The hub joins a robot's wing spar to the gear that swings it. Heights are from the gear's upper face, and x runs along the wing from the shaft's axis.

- Shaft: 1.5 mm, upright, pushed through at assembly and out again for repair.
- Gear: flat face, with two 0.8 mm pins standing 2 mm out of it at x = −1.8, y = ±1.7.
- Spar: carbon tube, 1 mm outside, along x at 1.7 mm height, its inner end at x = 1.5. Fixed for good.
- Bearing above: inner ring 2.2 mm outside, underside at 4.2 mm. The wing's lift, 0.1 N, goes into this ring only; the outer ring begins at 3.2 mm diameter.
- A fixed housing with a 4 mm opening starts at 3.5 mm height.
- The wing's film begins at x = 7.
- Torque up to 22 N·mm, reversing at 35 Hz.
- 40 a year; inertia matters.

The torque has to go from pins to spar without using the shaft, which must stay removable. So the shaft's bore is only a push fit, reamed to 1.51 mm, and the pins do the driving. At 2.5 mm from the axis they share 22 N·mm, about 4.4 N each.

Printed resin gives this shape in one piece without a tool. It is printed on its foot, so the shaft's bore and the pin holes stand upright.

- **Foot:** a half disc of 3.7 mm radius and 2 mm height, on the pins' side only. Its pin holes are 1.1 mm, so that epoxy takes up any error of position.
- **Arm:** a socket 5 mm deep and 1.2 mm in bore holds the spar in glue. The arm tapers from 2.6 to 2.4 mm and ends at x = 6.5, short of the film. A 1.6 mm web supports it from below.
- **Nose:** a cone reaches up through the housing's opening to 4.2 mm. Its tip is 2.4 mm across, so it touches only the inner ring.

CAD program (build123d, mm):

```python
"""Wing hub. Stands on the sector; takes its two pins and the spar."""

from build123d import *

SECTOR_WIDTH = 1
WEB_R = 3.7
MODULE_HEIGHT = 36
SECTOR_Z = 29
HUB_Z = SECTOR_Z + SECTOR_WIDTH
SPAR_Z = 31.7
GLUE_PLAY = 0.2  # on the diameter, in printed sockets
LEAD_IN = 0.3
ROD_D = 1
SOCKET_D = ROD_D + GLUE_PLAY
RIB_WIDTH = 1.6
BEARING_WIDTH = 1.2
HOUSING_LIP = 0.6
HUB_D = 4.8
HUB_HEIGHT = 3
HUB_FOOT_HEIGHT = 2
HUB_NOSE_D = (3.2, 2.4)  # root, tip; it carries the lift into the upper bearing's inner ring
HUB_NOSE_TOP = MODULE_HEIGHT - HOUSING_LIP - BEARING_WIDTH - HUB_Z
HUB_BORE = 1.51  # reamed, a push fit on the shaft
HUB_PIN_HOLE_D = 1.1  # the pins are potted in epoxy
HUB_ARM = 6.5
HUB_ARM_D = (2.6, 2.4)  # root, tip
PINS = [(-1.8, 1.7), (-1.8, -1.7)]
SPAR_START = 1.5
UPRIGHT = (Align.CENTER, Align.CENTER, Align.MIN)

spar_z = SPAR_Z - HUB_Z
with BuildPart() as hub:
    with BuildSketch() as foot:
        Circle(WEB_R)
        Rectangle(WEB_R, 2 * WEB_R, align=(Align.MAX, Align.CENTER), mode=Mode.INTERSECT)
        fillet(foot.vertices().group_by(Axis.X)[-1], 1.2)
    extrude(amount=HUB_FOOT_HEIGHT)
    Cylinder(HUB_D / 2, HUB_HEIGHT, align=UPRIGHT)
    fillet(hub.edges().group_by(Axis.Z)[-1], 0.6)
    with Locations((0, 0, HUB_HEIGHT)):
        Cone(HUB_NOSE_D[0] / 2, HUB_NOSE_D[1] / 2, HUB_NOSE_TOP - HUB_HEIGHT, align=UPRIGHT)
    for x, d in zip((SPAR_START, HUB_ARM), HUB_ARM_D):
        with BuildSketch(Plane.YZ.offset(x)):
            with Locations((0, spar_z)):
                Circle(d / 2)
    loft()
    with BuildSketch(Plane.XZ):  # web under the arm
        Polygon((SPAR_START, 0), (HUB_D / 2, 0), (HUB_ARM - 0.5, spar_z - 0.8), (SPAR_START, spar_z - 0.8), align=None)
    extrude(amount=RIB_WIDTH / 2, both=True)
    with BuildSketch(Plane.YZ.offset(SPAR_START)):
        with Locations((0, spar_z)):
            Circle(SOCKET_D / 2)
    extrude(amount=HUB_ARM, mode=Mode.SUBTRACT)
    chamfer(hub.faces().sort_by(Axis.X)[-1].inner_wires()[0].edges(), LEAD_IN)
    Hole(HUB_BORE / 2)
    with Locations(*PINS):
        Hole(HUB_PIN_HOLE_D / 2)

result = hub.part
```
